When a battery drawer is pulled out of a vehicle, two props swing down from its tray to stop the vehicle tipping. Each prop needs a fixed pivot, and that is this part.

- The pivot axis is level, 9 above the tray's upper face.
- The prop is 8 thick. It turns on a shoulder screw (shoulder 8 × 10, thread M6 × 11) with a 1.6 washer.
- The prop swings down through a slot in the tray, 10 wide. The slot's near edge lies 0.8 from this part's face.
- A battery's end face stands 12.5 from the axis on one side. Its lower edge is rounded to 4.
- Worst load: the whole drawer on one prop, 350 N upward, in the middle of the prop's thickness.
- The screw must come out for repair.
- 400 are needed a year.

With the load beside its support, the pivot needs a stiff foot more than height. I use a 20 × 20 block cut by laser from 8 mm S235 and welded upright on the tray. The M6 hole is 9 above the foot and gets eight turns of thread. The shoulder seats on the lug's face, so prop and washer keep 10 − 9.6 = 0.4 mm of play.

The load acts up to 6 mm from the face, or 10 from the lug's middle: 350 N × 10 mm = 3.5 N m. Over the 20 × 8 foot that is about 16 MPa in bending. Half the width is 10, which leaves 2.5 to the battery.

No weld may go on the prop's side: the slot is 0.8 away and the prop 1.6, and a bead there would jam it. A fillet with 3 mm legs (throat 2.1) runs along the back and both ends, 36 mm in all. About the middle of this bead the load has a lever of 12.2, so 4.3 N m. With the pull of 350 N that makes about 60 MPa where the bead ends at the prop's side, well below the 235 MPa at which S235 yields. Toward the battery the bead lies under its rounded edge.

CAD program (FreeCAD, mm):

```python
"""Prop lug. The origin is on the pivot axis, in one face; y points up, and the foot stands on the tray at y = -9."""

import FreeCAD as App
import Part
from FreeCAD import Vector

SKIN = 3
PLATE = 8
DOOR_Z = 41
BATTERY_Z = DOOR_Z + SKIN
PROP_Z = 53
PROP_LUG = 20
SHOULDER = (8, 10, 6, 11)


lug = Part.makeBox(PROP_LUG, PROP_LUG, PLATE, Vector(-PROP_LUG / 2, BATTERY_Z - PROP_Z, 0))
lug = lug.cut(Part.makeCylinder(SHOULDER[2] / 2, PLATE + 2, Vector(0, 0, -1)))

result = lug
Part.show(result)
```
